Behind each large joint of a robot arm, electronics need a removable cover that keeps out splashes, 9,000 a year. The datum is the centre of the housing's rim, which slopes by 22° across a 118 mm barrel, lowest opposite the arm's port; the last 2.4 mm below the rim are 117 mm across, and on it lies a foam seal, 3 mm thick, that must be pressed to 2 mm. Four pillars with M3 threads end 21.2 mm above the datum, 48 mm from the barrel's axis and at 45° to the port's direction, while wires inside rise to about 30 mm. The M3 button-head screws that go into them have rubber sealing washers, 6 mm across, under their heads, which close the screw holes.

The cover carries no load and comes off for service. Moulded polypropylene suits that, and 9,000 a year pay for the tool.

The wall is 2.5 mm. The crown tapers by 3° so that it leaves the mould, and is rounded by 18 mm at the top. Its inside ends 31.5 mm above the datum, just over the wires.

The screws sit in four pockets that open to the side. Their floors land on the pillars at the moment when the step over the rim is 2 mm away, so the pillars set the foam's squeeze, not the fitter's hand. Below that step a lip reaches 2 mm down over the rim with 0.3 mm of play, and sheds water before it meets the foam. The deep side has a raised pad, 40° wide.

The model, in FreeCAD:

```python
"""Large cap. The origin is on the barrel's axis, 99.4 mm below the datum; the port lies toward +x."""

import math
import FreeCAD as App
import Part
from FreeCAD import Vector

CLEARANCE = {2: 2.4, 3: 3.4, 4: 4.5, 5: 5.5, 6: 6.6, 8: 9}
SLANT = 22  # of the caps' rims


class LIP:
    proud = 1.5
    lap = 2
    above = 4.2
    rebate = 0.5
    play = 0.3
    draft = 0.15


class CAP:
    taper = 3
    pocket_d = 7.5
    pocket_depth = 9
    pad_angle = 40
    pad_height = 22


GASKET_GAP = 2


class LARGE:
    d = 118
    port_z = 60.4
    rim = 39
    top = 73
    crown = 18
    cap_wall = 2.5
    post_r = 48
    posts = (45, 135, 225, 315)
    deck_z = 84
    cap_pillar = 16


class REAR:
    board = 19


BOARD_T = 1.6
Z = Vector(0, 0, 1)


def polar(r, angle, z=0):
    return Vector(r * math.cos(math.radians(angle)), r * math.sin(math.radians(angle)), z)


def above_rim(s, up=0):
    """A block that fills the space above the rim's plane."""
    block = Part.makeBox(200, 200, 200, Vector(-100, -100, up))
    rim_plane = App.Placement(Vector(0, 0, s.port_z + s.rim), App.Rotation(Vector(0, 1, 0), -SLANT))
    return block.transformed(rim_plane.toMatrix())


def post_places(s, z=0):
    return [polar(s.post_r, a, z) for a in s.posts]


def cap_cone(s, inset):
    """The cap's crown, inset from its skin."""
    low, top = s.port_z + s.rim - s.d / 2 * math.tan(math.radians(SLANT)) - 5, s.port_z + s.top - inset
    r = (s.d + 1) / 2 - inset
    cone = Part.makeCone(r, r - (top - low) * math.tan(math.radians(CAP.taper)), top - low, Vector(0, 0, low))
    top_edge = [e for e in cone.Edges if e.CenterOfMass.z > top - 1]
    return cone.makeFillet(s.crown - inset, top_edge)


def slot(x1, x2, r, z):
    """Outline of a slot along x, between the centres of its ends."""
    a, b = Vector(x1, -r, z), Vector(x2, -r, z)
    c, d = Vector(x2, r, z), Vector(x1, r, z)
    return Part.Wire([
        Part.LineSegment(a, b).toShape(),
        Part.Arc(b, Vector(x2 + r, 0, z), c).toShape(),
        Part.LineSegment(c, d).toShape(),
        Part.Arc(d, Vector(x1 - r, 0, z), a).toShape(),
    ])


def cap_pockets(s, grow):
    """The screw pockets, which open toward the cap's side."""
    z, r, height = cap_screw_z(s) - grow, CAP.pocket_d / 2 + grow, 2 * CAP.pocket_depth
    wide = r + height * math.tan(math.radians(CAP.taper))
    pocket = Part.makeLoft([
        slot(s.post_r, s.post_r + 20, r, z),
        slot(s.post_r, s.post_r + 20, wide, z + height),
    ], True, True)
    return Part.makeCompound([pocket.rotated(Vector(), Z, angle) for angle in s.posts])


def cap_screw_z(s):
    return s.deck_z + REAR.board + BOARD_T + s.cap_pillar + s.cap_wall


def cap_skin(s):
    """Crown, lip, the raised pad on the deep side and the screw pockets."""
    low = s.port_z + s.rim - s.d / 2 * math.tan(math.radians(SLANT))
    lip_r = s.d / 2 + LIP.proud
    lip = Part.makeCone(lip_r + 0.3, lip_r - 0.3, s.port_z + s.top - (low - 5), Vector(0, 0, low - 5))
    lip = lip.cut(above_rim(s, LIP.above))

    r = s.d / 2
    profile = Part.Face(Part.makePolygon([
        Vector(r - 3, 0, low),
        Vector(r + 0.8, 0, low),
        Vector(r + 0.3, 0, low + CAP.pad_height),
        Vector(r - 3, 0, low + CAP.pad_height + 5),
        Vector(r - 3, 0, low),
    ]))
    pad = profile.rotated(Vector(), Z, 180 - CAP.pad_angle / 2).revolve(Vector(), Z, CAP.pad_angle)

    skin = lip.fuse(cap_cone(s, 0)).removeSplitter()
    skin = skin.fuse(pad).removeSplitter()
    skin = skin.common(above_rim(s, -LIP.lap))
    return skin.cut(cap_pockets(s, 0))


def cap_room(s):
    """The inside of the cap, with the lip's seat and the screw holes."""
    seat, slant = s.d / 2 - LIP.rebate + LIP.play, math.radians(SLANT)
    outlines = []
    for up, r in ((-LIP.lap - 1, seat + LIP.draft), (GASKET_GAP, seat)):
        z = s.port_z + s.rim + up / math.cos(slant)
        ellipse = Part.Ellipse(Vector(r, 0, z + r * math.tan(slant)), Vector(0, r, z), Vector(0, 0, z))
        outlines.append(Part.Wire([ellipse.toShape()]))
    room = Part.makeLoft(outlines, True, False)
    room = room.fuse(cap_cone(s, s.cap_wall)).removeSplitter()
    room = room.cut(cap_pockets(s, s.cap_wall))
    holes = [Part.makeCylinder(CLEARANCE[3] / 2, 2 * s.cap_wall, place)
             for place in post_places(s, cap_screw_z(s) - 2 * s.cap_wall)]
    return room.multiFuse(holes).removeSplitter()


s = LARGE

result = cap_skin(s).cut(cap_room(s)).removeSplitter()
Part.show(result)
```
